A skateboard truck's hanger needs a spring above it on the kingpin, to help bring the steering back to straight and to take up play. Work from the floor of the hanger's seat, upwards along the 9.53 mm pin.

The seat is 25.4 mm across and 1.25 mm deep, with a 0.8 mm corner radius. A steel cup washer presses down from 9 mm above its floor. The washer's underside is flat to 14.5 mm across, then curves down to a rim that is 19.8 mm across inside and reaches 1.5 mm lower. The hanger rocks up to 19 degrees each way beneath it. The rider's nut moves the washer: fully tightened, the space shrinks by about 0.8 mm; fully loosened, it grows by as much, and there must still be no play. Expect rain and grit. Quantity: 100,000 a year.

Cast polyurethane of 88 Shore A takes the rocking and springs back. It is cured in a shut mould that parts at the widest band.

The two ends differ, so the shape is a cone. At the hanger it is 25 mm across and straight for 2.5 mm, which fills the seat, with a 0.8 mm chamfer for the corner radius. From there it narrows toward 19.5 mm at its end. A 1.6 mm chamfer there roughly follows the washer's curve and brings the end face down to 16.3 mm. The chamfer starts 1.5 mm below the end, where the cone is still 20.5 mm across, so the washer's 19.8 mm rim presses about 0.35 mm a side into the urethane, which gives.

Its free height is 10.8 mm in a 9 mm space. At 10 mm, only about 0.2 mm of squeeze would remain with the nut fully loosened, which keeps the play out only while the bushing is new. Urethane held squeezed takes a set, up to some 30% of the squeeze: 0.3 mm of 1 mm, which would leave 0.1 mm of play. If the nut had been fully tightened, the set would be 0.54 mm of 1.8 mm, which would leave over 0.3 mm. At 10.8 mm, 1 mm of squeeze remains with the nut fully loosened, and 0.2 mm after a set of 0.78 mm, which is 30% of the 2.6 mm when fully tightened. The spring under the hanger must grow by 0.8 mm too, or the hanger sinks and the 9 mm space grows: its designer is asked for a free height of 14.8 mm instead of 14 mm. The 9.7 mm bore slides freely over the pin and keeps the cone centred.

CAD program (FreeCAD, mm):

```python
"""Upper bushing."""

import math

import FreeCAD as App
import Part
from FreeCAD import Vector

SEAT_CORNER = 0.8
BUSHING_D, BUSHING_BORE, BUSHING_BAND = 25, 9.7, 2.5
UPPER_H, UPPER_END_D, UPPER_CHAMFER = 9, 19.5, 1.6  # a cone, as it sits
PRELOAD = 1.8  # the bushing is this much taller than it sits, to keep the play out once the urethane has set
end_d = UPPER_END_D
height = UPPER_H + PRELOAD
end_chamfer = UPPER_CHAMFER

# the end chamfer is measured along the sloping side
side_r = (BUSHING_D - end_d) / 2
side_h = height - BUSHING_BAND
t = end_chamfer / math.hypot(side_r, side_h)

profile = Part.makePolygon(
    [
        Vector(BUSHING_BORE / 2, 0, 0),
        Vector(BUSHING_D / 2 - SEAT_CORNER, 0, 0),
        Vector(BUSHING_D / 2, 0, SEAT_CORNER),
        Vector(BUSHING_D / 2, 0, BUSHING_BAND),
        Vector(end_d / 2 + t * side_r, 0, height - t * side_h),
        Vector(end_d / 2 - end_chamfer, 0, height),
        Vector(BUSHING_BORE / 2, 0, height),
        Vector(BUSHING_BORE / 2, 0, 0),
    ]
)
bush = Part.Face(profile).revolve(Vector(0, 0, 0), Vector(0, 0, 1), 360)

result = bush
Part.show(result)
```
